Job: seal the mouth of a thyristor's Kovar cap, hold two Kovar tubes in it, and insulate them from the cap at 400 V mains, with repetitive peaks up to 1200 V.

Datum: underside of the cap's flange, z up. The cap's bore is 17.4 mm. It curves in at the top to a 16.4 mm opening, whose edge lies between z = 15.6 and 16.1.

- Main tube: 4.0 mm outside, at x = -1, y = 1.4, from z = 10.5 to 15.6. A copper socket is brazed over its top down to z = 14.4; keep at least 0.8 mm below it.
- Gate tube: 1.6 mm outside, at y = -3.4, from z = 11.5 upwards. Its 0.8 mm bore is countersunk to 1.4 mm at the foot. A 0.6 mm wire must find its bore from below, unseen.
- Parts inside the case reach z = 9.9.

Path over the outer surface from cap to either tube: 6 mm or more. Pulls: 39.2 N on the main tube, 9.8 N on the gate tube. Gas-tight from -40 to 125 °C. 50,000 a year.

Only a fused seal stays gas-tight here, so this is borosilicate glass from a sealing batch at 5.0 ppm/K, close to Kovar. It is pressed as a preform, annealed, and fused in the cap.

A flat top would give 4.5 mm of surface between cap and main tube. A dish 14 mm wide and 2.8 mm deep lengthens this to 7.0 mm: across the rim, which also buries the cap's edge, down the wall and over the floor. The gate tube gets a 1 mm collar, which brings its path to 7.2 mm.

The dish's floor is 1.0 mm below the copper socket. The glass under it is 2.7 mm thick, so 39.2 N shears the joint at the main tube with only 1.2 MPa.

Below the gate tube a funnel narrows from 3.2 to 1.6 mm and guides the wire. The dish has 3° of draft and a 0.4 mm corner radius for the press tool.

The model, in OpenSCAD:

```openscad
// Insulator. The glass as fused; its preform has play on each diameter that meets metal, and most in the cap's bore.
// The model's z = 0 is the glass's foot, 10.7 above the underside of the cap's flange.
// Levels in capitals (..._Z) count from the thyristor's seat, 5.4 below that underside.

$fn = 96;
eps = 0.01;

CAP_D = 18.4;
CAP_T = 0.5;
CAP_TOP_Z = 21.6;
SHOULDER_R = 1.5;
OPENING_D = 16.4;  // 4 through the air from the gate tube and from the copper socket, which is 4.9 wide
GLASS_Z = 16.1;
DISH_Z = 18.8;
DISH_D = 14;  // its wall buries the cap's edge and makes the creepage path 7
DISH_DRAFT = 3;
DISH_R = 0.4;
COLLAR_D = 3.2;  // does the same for the gate
COLLAR_TOP_D = 2.4;
COLLAR_H = 1;
FUNNEL = 0.8;  // guides the gate lead into its tube
EYELET_D = 4;
CATHODE_X = -1;
CATHODE_Y = 1.4;
GATE_Y = -3.4;
GATE_TUBE_D = 1.6;

play = 0;
bore_play = 0;

top_z = CAP_TOP_Z - GLASS_Z;
floor_z = DISH_Z - GLASS_Z;

// Half section under the cap's outer skin (inset 0) or inner skin (inset CAP_T), above the glass's foot.
module cap_section(inset) {
    r = CAP_D / 2 - inset;
    top = top_z - inset;
    shoulder = SHOULDER_R - inset;
    intersection() {
        offset(r = shoulder)
            square([2 * (r - shoulder), 2 * (top - shoulder)], center = true);
        square([r + 1, top + 1]);
    }
}

// The drafted dish, open past the top of the glass.
module dish_section() {
    over = 1;
    top_r = DISH_D / 2 + over * tan(DISH_DRAFT);
    floor_r = DISH_D / 2 - (top_z - floor_z) * tan(DISH_DRAFT);
    offset(r = DISH_R) offset(delta = -DISH_R)
        polygon([
            [-floor_r, floor_z], [floor_r, floor_z],
            [top_r, top_z + over], [-top_r, top_z + over]
        ]);
}

module body() {
    rotate_extrude()
        difference() {
            union() {
                intersection() {
                    cap_section(0);
                    square([(OPENING_D - play) / 2, CAP_TOP_Z]);
                }
                cap_section(CAP_T + bore_play / 2);
            }
            dish_section();
        }
}

module collar() {
    sink_d = eps * (COLLAR_D - COLLAR_TOP_D) / COLLAR_H;
    translate([0, GATE_Y, floor_z - eps])
        cylinder(d1 = COLLAR_D + sink_d, d2 = COLLAR_TOP_D, h = COLLAR_H + eps);
}

difference() {
    union() {
        body();
        collar();
    }
    translate([0, GATE_Y, -eps]) {
        cylinder(d = GATE_TUBE_D + play, h = CAP_TOP_Z);
        cylinder(r1 = GATE_TUBE_D / 2 + FUNNEL + eps, r2 = GATE_TUBE_D / 2, h = FUNNEL + eps);
    }
    translate([CATHODE_X, CATHODE_Y, -eps])
        cylinder(d = EYELET_D + play, h = CAP_TOP_Z);
}
```
